The front of a tilting optical head, 90 mm wide and 100 mm high, needs insulation round all four sides. Measured back from its front face, the cradle that carries the head begins at 49 mm. At 10.5 mm back, each side has screw heads 1.4 mm high, 44.5 mm above and below the middle. A window plate covers most of the front but leaves the upper left corner bare, from 21 mm left of the middle outward and from 17 mm above it upward. An earth lead reaches the left side at 23 mm back and 35 mm up, for any metal in the insulation. Sun and shade in vacuum, -20 to 50 °C for the head. Two heads are built a year.

One folded piece goes round the head with a single joint, underneath. It is glass cloth over metallised film, 2 mm thick, cut flat by laser and folded to a 2 mm inner radius.

It is 47 mm long, which leaves 2 mm to the cradle. The top lies on the head, but the sides stand off 1.5 mm, to pass over the 1.4 mm screw heads. Under the head one flap is 61.5 mm long and the other 27 mm, so they meet off the middle with a 0.5 mm gap. Left loose, these two ends would hang open, and nothing would keep the wrap from slipping off forwards. So each end has a strip of hook-and-loop tape, 15 mm wide and 40 mm long, with the loop half sewn inside the flap and the hook half glued to the head. The tape is 2 mm thick, so the sides reach 2 mm below the head and the underside lies flat at that distance.

A 1 mm earth lead crosses below the wrap, 43 mm back, with its middle 4 mm under the head. The cloth comes down to just that height, so the designer of the leads is asked to lay this one 1 mm lower.

A small flap folds down over the top 18 mm of the front's bare corner, starting 21 mm left of the middle. On the left side a 3 mm hole takes the eyelet that joins the films to the earth lead.

CAD program (build123d, mm):

```python
"""Head wrap.

Seen from the front, x is right, y runs to the rear and z is up. z = 0 lies on the head's top, 50 mm above its middle, and the head's front face is at y = -62.
The base plate, pod, skirt, cover, hood and cradle flaps are other pieces, which only serve the list of eyelets; this wrap takes EYELETS[6].
"""

import math
from build123d import *

PLATE_T = 22  # top of the base plate
TILT_Z = 245
BLOCK_W = 54
YOKE_W, YOKE_D = 148, 60
BAR_T = 7
HEAD_W = 90
HEAD_H = 100
HEAD_FRONT = -62
BAR_Z = (HEAD_H + BAR_T) / 2
CLOTH = 1
CLOTH_R = 2
WRAP_T, WRAP_REAR, WRAP_OFF = 2, -15, 1.5  # it stands off the head's sides, over the covers' screws
PAD = (20, 15, 2)  # hook-and-loop tape
EYELET_D = 3
COVER_REAR = 365
WRAP_X, WRAP_L, WRAP_SIDE = HEAD_W / 2 + WRAP_OFF - CLOTH_R, WRAP_REAR - HEAD_FRONT, HEAD_H + PAD[2] - 2 * CLOTH_R  # the underside clears the head by the tape
WRAP_UNDER = (61.5, 27)  # the right and left flaps under the head
WRAP_LOOP = (15, 40, PAD[2] / 2)  # loop half of the tape at each end; the hook half is glued to the head
WRAP_PANEL = [[(WRAP_X, WRAP_REAR), (WRAP_X, HEAD_FRONT), (-WRAP_X, HEAD_FRONT), (-WRAP_X, WRAP_REAR)]]
WRAP_FLAPS = [
    *[((s * WRAP_X, a), (s * WRAP_X, b), -90, [(WRAP_L, WRAP_SIDE), (0, WRAP_SIDE)], ((0, WRAP_SIDE), (WRAP_L, WRAP_SIDE), -90, [(WRAP_L, under), (0, under)]))
      for s, a, b, under in ((1, WRAP_REAR, HEAD_FRONT, WRAP_UNDER[0]), (-1, HEAD_FRONT, WRAP_REAR, WRAP_UNDER[1]))],
    ((-21, HEAD_FRONT), (1 - WRAP_X, HEAD_FRONT), -90, [(25, 2), (25, 16), (0, 16)]),
]
CRADLE_FLAPS = [((47, -15), (-47, -15), 6, [(94, 14), (0, 8)], ((0, 8), (94, 14), -14, [(95, 17), (45, 17), (0, 19)]))]
HOOD_TOP = 62
LAP_W, LAP_IN, SEAM_GAP, RELIEF = 10, 8, 0.05, 0.6
POD = dict(mouth=((0, 0, 0), (-1, 0, 0)), end=((51, 0, 0), (1, 0, 0)), front=((0, -YOKE_D / 2 - CLOTH, 0), (0, -1, 0)), shoulder=((0, -22, 29), (0, -4, 9)), top=((0, 0, BLOCK_W / 2 + PAD[2]), (0, 0, 1)),
           rear=((0, 37, 0), (1, 16, 0)), bottom=((0, 0, -38), (1, 0, -10)), chin=((0, -22, -38), (1, -12, -15)))
HOOD = dict(mouth=((0, 27, 0), (0, -1, 0)), top=((0, 0, HOOD_TOP), (0, 0, 1)), right=((56, 0, 0), (1, 0, 0)), left=((-56, 0, 0), (-1, 0, 0)), bottom=((0, 0, -HEAD_H / 2 - PAD[2]), (0, 0, -1)), rear=((0, 135, HOOD_TOP), (0, 30, -1)))
CROWN = (55, 147, 116)
COVER = dict(top=(CROWN, (0, 0, 1)), slope=(CROWN, (1, 0, 4)), front=(CROWN, (7, -100, 16)), left=((-162, 0, 0), (-11, 0, 5)), side=((212, 150, 0), (20, -1, 0)), ramp=((222, COVER_REAR, 140), (1, -28, 40)),
             foot=((0, 0, 0), (0, 0, -1)), rear=((0, COVER_REAR, 0), (0, 1, 0)))
COVER_FRONT_PATTERN = ("front", "foot", ["side"], ["slope"], ["top"], ["left"])
COVER_RAMP_PATTERN = ("ramp", "top", "slope", ["side"], "rear", ["left"])
RIGHT = (1, 0, 0)
LEFT = (-1, 0, 0)
BACK = (0, 1, 0)
CUT = Mode.SUBTRACT


def polygon(points):
    """A face with these corners, looking up whichever way they run."""
    area = sum(a[0] * b[1] - b[0] * a[1] for a, b in zip(points, [*points[1:], points[0]]))
    return Face(Wire.make_polygon(points if area > 0 else points[::-1]))


HEAD_AT = Pos(0, 0, TILT_Z)


def spot(place, point):
    """Where a point of a placed piece lies."""
    return tuple((place * Pos(*point)).position)


def fold_frames(parent, flap, t):
    """Where a flap's fold begins on its parent panel, the height of the fold's axis, and where the flap lies."""
    a, b, angle = flap[:3]
    start = parent * Pos(*a) * Rot(0, 0, math.degrees(math.atan2(b[1] - a[1], b[0] - a[0])))
    axis = t + CLOTH_R if angle > 0 else -CLOTH_R
    return start, axis, start * Pos(0, 0, axis) * Rot(angle, 0, 0) * Pos(0, 0, -axis)


def flap_outline(flap):
    return [(0, 0), (math.dist(flap[0], flap[1]), 0), *flap[3]]


def fold(parent, flaps, t):
    """Adds each flap with its fold, and the flaps that it carries."""
    for flap in flaps:
        start, axis, lying = fold_frames(parent, flap, t)
        long = math.dist(flap[0], flap[1])
        edge = start * (Plane.XZ * polygon([(0, 0), (long, 0), (long, t), (0, t)]))
        way = Axis(spot(start, (0, 0, axis)), Plane(start).x_dir * flap[2])
        revolve(edge, way, abs(flap[2]))
        extrude(lying * polygon(flap_outline(flap)), t)
        fold(lying, flap[4:], t)


def face_plane(faces, name, out=0):
    """The inside of a blanket's face, or a plane so far out from it; its x lies level."""
    at, way = faces[name]
    return Plane(at, x_dir=(-way[1], way[0], 0) if way[0] or way[1] else RIGHT, z_dir=way).offset(out)


def tailor(faces, frame, edges, first=()):
    """The corners of the panel in frame, and its flaps. first: the line of the fold that it hangs on."""
    lines, angles = list(first), []
    for edge in edges:
        name, cut = (edge, True) if isinstance(edge, str) else (edge[0], False)
        other = Plane(frame.inverse() * face_plane(faces, name, -CLOTH - SEAM_GAP if isinstance(edge, list) else 0).location)
        angle = math.acos(other.z_dir.Z)
        back = SEAM_GAP if cut else CLOTH_R * math.tan(angle / 2)
        lines.append([value / math.sin(angle) for value in (other.z_dir.X, other.z_dir.Y, other.z_dir.dot(other.origin) - back * math.sin(angle))])
        angles.append(-math.degrees(angle))
    corners = [((c * e - b * g) / (a * e - b * d), (a * g - c * d) / (a * e - b * d)) for (a, b, c), (d, e, g) in zip(lines, lines[1:] + lines[:1])]
    flaps = []
    for k, (edge, angle) in enumerate(zip(edges, angles), len(first)):
        if isinstance(edge, str):
            continue
        a, b = Vector(*corners[k]), Vector(*corners[k - 1])
        along = lambda reach: tuple(a + (b - a).normalized() * reach)[:2]
        beyond = lambda start, end: tailor(faces, fold_frames(frame, (along(start), along(end), angle), CLOTH)[2], edge[1:], [(0, -1, 0)])
        if isinstance(edge, list):
            long = (b - a).length - 2 * LAP_IN
            flaps.append((along(LAP_IN), along(LAP_IN + long), angle, [(long - LAP_W, LAP_W), (LAP_W, LAP_W)]))
        else:
            outline = beyond(0, 1)[0]
            start, end = max(0, outline[-1][0]) + RELIEF, min((b - a).length, outline[0][0]) - RELIEF
            outline, further = beyond(start, end)
            flaps.append((along(start), along(end), angle, outline, *further))
    return corners, flaps


def pattern(faces, panels):
    """The first panel and the flaps of a sewn blanket, in the plane of its first face."""
    outline, flaps = tailor(faces, face_plane(faces, panels[0]).location, panels[1:])
    return [outline], flaps


def eyelet_holes(frame, *numbers):
    """The holes of these eyelets, in a blanket that lies in frame."""
    return [(frame.inverse() * EYELETS[k], EYELET_D) for k in numbers]


def each(frames, places):
    return [frame * place for frame in frames for place in places]


BARS = [HEAD_AT * Rot(0, a, 0) * Pos(0, 0, BAR_Z) for a in (0, 180)]
SKIRT_AT = Pos(0, 0, PLATE_T)
ON_SKIRT = Pos(0, 0, PLATE_T + CLOTH)
POD_AT = HEAD_AT * Pos(YOKE_W / 2, 0, 0)


def on_face(frame, faces, name, at, turn=0, out=CLOTH):
    """On the outside of a sewn blanket, at the place nearest to a point."""
    plane = face_plane(faces, name, out)
    return frame * plane.location * Pos(*tuple(plane.to_local_coords(Vector(*at)))[:2]) * Rot(0, 0, turn)


WRAP_AT = HEAD_AT * Pos(0, 0, HEAD_H / 2)
WRAP_OUT = WRAP_X + CLOTH_R + WRAP_T
COVER_CLOTHS = [ON_SKIRT * face_plane(COVER, name).location for name in ("top", "front", "ramp")]
CRADLE_CLOTHS = each(BARS, [Pos(0, 0, BAR_T / 2)])


def on_lap(frame, panels):
    """Outside the cover, over the middle of a panel's last lap."""
    lap = pattern(COVER, panels)[1][-1]
    return fold_frames(frame, lap, CLOTH)[2] * Pos(math.dist(*lap[:2]) / 2, LAP_W / 2, 2 * CLOTH + SEAM_GAP)


def on_cradle_flap(frame):
    return fold_frames(fold_frames(frame, CRADLE_FLAPS[0], CLOTH)[2], CRADLE_FLAPS[0][4], CLOTH)[2] * Pos(13, 8, CLOTH)


EYELETS = [on_face(POD_AT, POD, "chin", (15, -28, -34)), SKIRT_AT * Pos(46, 76) * Rot(180, 0, 90), on_face(ON_SKIRT, COVER, "front", (20, 128, 12), out=0) * Rot(180, 0, 0),
           on_face(HEAD_AT, HOOD, "left", (0, 40, 52), 180), *[on_cradle_flap(frame) for frame in CRADLE_CLOTHS], HEAD_AT * Plane((-WRAP_OUT, -39, 35), x_dir=BACK, z_dir=LEFT).location,
           on_lap(COVER_CLOTHS[1], COVER_FRONT_PATTERN), on_lap(COVER_CLOTHS[2], COVER_RAMP_PATTERN)]
WRAP_HOLES = eyelet_holes(WRAP_AT, 6)
panel = WRAP_PANEL
flaps = WRAP_FLAPS
t = WRAP_T
holes = WRAP_HOLES

with BuildPart() as blanket:
    extrude(polygon(panel[0]), t)
    for opening in panel[1:]:
        extrude(polygon(opening), t, mode=CUT)
    fold(Pos(), flaps, t)
    for s, under in zip((1, -1), WRAP_UNDER):  # loop tape, sewn inside the two ends
        with Locations((s * (WRAP_X - under + WRAP_LOOP[0] / 2), (HEAD_FRONT + WRAP_REAR) / 2, -HEAD_H - PAD[2])):
            Box(*WRAP_LOOP, align=(Align.CENTER, Align.CENTER, Align.MIN))
    for place, d in holes:
        with Locations(place):
            Cylinder(d / 2, 3 * WRAP_T, mode=CUT)

result = blanket.part
```
